The flight camera of a racing drone must hang free of its hard side plates, so that motor vibration reaches it softened. You are designing the right-hand mount, 300 a year. Datum: the camera's pivot, y forward, z up.

The side plates are 2 mm thick and 23 mm apart. Each has an opening 13 long and 15 high, corner radius 3, centred on (2, −3). Cross bars of 5 mm pass at (1.2, 15) and (14, −13).

Cameras are 19 or 20 mm wide. Each side has two M2 threads, one at the pivot and one 6 mm below it. The M2 x 8 screws carry washers 5 across. The camera tilts up by 40 degrees and has to stop at both ends. Its setting must hold in flight, and neither screws nor camera may touch the plates. The mount should stay in its plate while the camera is out.

Softness and grip both point to TPU, injection moulded. The mount is a flange inside the plate and a plug through its opening.

The flange is 1.5 mm thick. Two of them leave 23 − 3 = 20 mm, the widest camera. It is shaped to pass the cross bars.

The plug is 0.15 mm a side larger than the opening, so it stays in by squeeze, and its edges are chamfered for entry. It is 2.5 mm long for a 2 mm plate. A 19 mm camera draws each mount 0.5 mm inward, and the plug then still fills the opening.

Both screws bear on the plug alone through their washers. The pivot has a 2.2 mm hole. The second screw runs in a curved slot of 6 mm radius, whose ends stop the camera at 0 and 40 degrees. Tightening the screws squeezes mount and camera together, and friction keeps the angle.

CAD program (CadQuery, mm):

```python
"""Right lens mount. Drawn in side view: x is forward, y is up, and z runs outward from the camera's side.
The camera's pivot lies at PIVOT, not at the origin. A liner, and a plug that is squeezed into the side plate's window.
The camera's screws bear on the plug alone, so it hangs in soft TPU; the ends of the curved slot stop its tilt."""

import math
import cadquery as cq

M2, M2_CLEAR = 2, 2.2
LEAD_IN = 0.4  # chamfer on the liner's rim at the camera, and on all edges of the plug's end face
GRIP = 0.15
CAMERA_W, WIDEST_CAMERA, LINER_T, CHEEK_T = 19, 20, 1.5, 2  # micro-size and digital flight cameras
PLUG_L = CHEEK_T + (WIDEST_CAMERA - CAMERA_W) / 2  # a micro camera's screws draw the lens mounts inward, and the plugs still fill their windows
WINDOW, WINDOW_W, WINDOW_H, CHEEK_WINDOW_R = (124.5, 23), 13, 15, 3  # takes the lens mount's plug
LINER = [(115, 13, 2), (130, 13, 2), (133, 16.3, 2), (140, 16.3, 2.5), (131.7, 33.8, 3), (115, 33.8, 2)]
PIVOT, LOCK_R, TILT = (122.5, 26), 6, 40


def polar(radius, angle):
    """The point at a radius and an angle in degrees about the pivot."""
    return radius * math.cos(math.radians(angle)), radius * math.sin(math.radians(angle))


liner = cq.Workplane("XY").polyline([(u, v) for u, v, r in LINER]).close().extrude(LINER_T)
for u, v, r in LINER:
    liner = liner.edges(cq.selectors.NearestToPointSelector((u, v, LINER_T / 2))).fillet(r)
liner = liner.faces("<Z").edges().chamfer(LEAD_IN)

plug = (
    cq.Workplane("XY", origin=(*WINDOW, LINER_T))
    .rect(WINDOW_W + 2 * GRIP, WINDOW_H + 2 * GRIP)
    .extrude(PLUG_L)
    .edges("|Z")
    .fillet(CHEEK_WINDOW_R + GRIP)
)

spare = math.degrees((M2_CLEAR - M2) / 2 / LOCK_R)
start, middle, end = -90 + spare, -90 + TILT / 2, -90 + TILT - spare
inner, outer = LOCK_R - M2_CLEAR / 2, LOCK_R + M2_CLEAR / 2
screws = (
    cq.Workplane("XY", origin=(*PIVOT, 0))
    .circle(M2_CLEAR / 2)
    .moveTo(*polar(inner, start))
    .threePointArc(polar(inner, middle), polar(inner, end))
    .tangentArcPoint(polar(outer, end), relative=False)
    .threePointArc(polar(outer, middle), polar(outer, start))
    .tangentArcPoint(polar(inner, start), relative=False)
    .close()
    .extrude(LINER_T + PLUG_L)
)

mount = liner.union(plug).cut(screws).faces(">Z").edges().chamfer(LEAD_IN)

result = mount
```
